Beside a claw of a tree-climbing robot, a hinged feeler tells a switch when bark is near. Origin: its pivot; x outward along the claw, y from the claw's middle plane, z off the bark; millimetres.

- Pivot: a 3.5 journal from y 11 to 17, with a 4.8 head. The leg that carries it ends at y 11 and x 3.
- Swing: 20 degrees down, 13 up, ended by two sloped faces 7 from the pivot, at y 10 to 14.
- Switch: a 2.2 plunger presses down at x 11.3, y 8.1 with 0.4 N, and makes after 1 mm.
- The claw's side is at y 5, and its own play can bring it 0.9 nearer at the tip; the two must never touch.
- The tip must reach at least 85 out, and hang 25 or more below the sole, which is at z -4.
- Dust, dry weather. 40 a year, plus as many mirrored.

The tip needs reach more than strength. At 92 long, a 20 degree drop puts it 28.5 below the sole.

The pivot lies outside the leg, but the bark must be felt close to the claw. So the root runs at y 11.3 to 14.3, and a jog beyond the leg brings the blade in to y 7.5 to 11.5, 2.5 from the claw. The jog widens into a pad under the plunger. The flat top, 7 above the pivot, serves both the plunger and the two stops.

Sideways play matters over that length. A boss makes the bore 5.5 long, 5.2 without its lead-in, and with 0.05 of play the tip wanders 0.05 / 5.2 × 92 = 0.9. The root can also slide 0.3 in to the leg, and the claw can come 0.9 to meet the tip. Together they take 0.9 + 0.3 + 0.9 = 2.1 of the 2.5, and 0.4 stays free.

The blade tapers from 11 to 6 high and is hollowed 2 deep on the claw's side, which keeps it light for the small switch spring. It is powder printed in PA12 on its side, and only the bore is reamed.

The model, in OpenSCAD:

```openscad
// Feeler left.

$fn = 96;

LEAD = 0.3;  // lead-in chamfer
FEELER_L = 89;
FEELER_TIP_R = 3;
FEELER_ROOT_R = 4;
FEELER_TOP = 7;
FEELER_WAIST = 18;
FEELER_ROOT_Y = [11.3, 14.3];
FEELER_BLADE_Y = [7.5, 11.5];
FEELER_PAD_Y = 6.4;
FEELER_RIM = 1.8;
FEELER_POCKET = 2;
FEELER_BOSS_D = 6.2;
FEELER_BOSS_Y = 16.8;
FEELER_BORE = 3.55;
FEELER_ROUND = 1;  // along the blade's edges and in the pocket's corners
eps = 0.01;

root_in = FEELER_ROOT_Y[0];
root_out = FEELER_ROOT_Y[1];
blade_in = FEELER_BLADE_Y[0];
blade_out = FEELER_BLADE_Y[1];
r = FEELER_ROOT_R;

// The jog's two flanks run on into the blade until they meet
slope_in = (blade_in - FEELER_PAD_Y) / (FEELER_WAIST - 14.5);
slope_out = (root_out - blade_out) / (FEELER_WAIST - 8.5);
run = (blade_out - blade_in) / (slope_in + slope_out);

// The blade's outline, with its long edges moved in by inset
function blade(inset = 0) = [
    [FEELER_WAIST, -r + inset],
    [FEELER_L, 1 - FEELER_TIP_R + inset],
    [FEELER_L, 1 + FEELER_TIP_R - inset],
    [FEELER_WAIST, FEELER_TOP - inset]
];

function inset(a) = FEELER_ROUND * (1 - cos(a));

// The x-z plane at y; what is extruded from it grows toward -y.
module side(y) {
    translate([0, y, 0]) rotate([90, 0, 0]) children();
}

// One layer of the blade, at angle a of its rounded edges
module layer(a) {
    sink = FEELER_ROUND * (1 - sin(a));
    side(blade_out - sink)
        linear_extrude(blade_out - blade_in - 2 * sink) children();
}

// Cuts a hole from y toward -y, with a lead-in at its mouth.
module hole(y, d, depth, lead) {
    side(y) translate([0, 0, -eps]) {
        cylinder(d = d, h = depth + 2 * eps);
        cylinder(r1 = d / 2 + lead + eps, r2 = d / 2, h = lead + eps);
    }
}

// The jog from the leg's outer face in to the claw's side, with a pad under the switch
module root() {
    intersection() {
        side(root_out + eps) linear_extrude(root_out) {
            polygon(concat([[-r, 0], [0, -r]], blade(), [[-r, FEELER_TOP]]));
            circle(r);
        }
        translate([0, 0, -2 * FEELER_TOP]) linear_extrude(4 * FEELER_TOP)
            polygon([
                [-r - eps, root_in], [5.2, root_in],
                [9, FEELER_PAD_Y], [14.5, FEELER_PAD_Y],
                [FEELER_WAIST, blade_in],
                [FEELER_WAIST + run, blade_in + slope_in * run],
                [FEELER_WAIST, blade_out],
                [8.5, root_out], [-r - eps, root_out]
            ]);
    }
}

module rounded_blade() {
    hull() for (a = [0:5:90])
        layer(a) polygon(blade(inset(a)));
    hull() for (a = [0:5:90])
        layer(a) translate([FEELER_L, 1]) circle(FEELER_TIP_R - inset(a));
}

// The blade is hollow toward its claw
module pocket() {
    side(blade_in + FEELER_POCKET) linear_extrude(FEELER_POCKET + eps)
        offset(r = FEELER_ROUND) offset(delta = -FEELER_RIM - FEELER_ROUND)
            polygon(blade());
}

difference() {
    union() {
        root();
        rounded_blade();
        side(FEELER_BOSS_Y)
            cylinder(d = FEELER_BOSS_D, h = FEELER_BOSS_Y - root_out + eps);
    }
    pocket();
    hole(FEELER_BOSS_Y, FEELER_BORE, FEELER_BOSS_Y - root_in, LEAD);
}
```
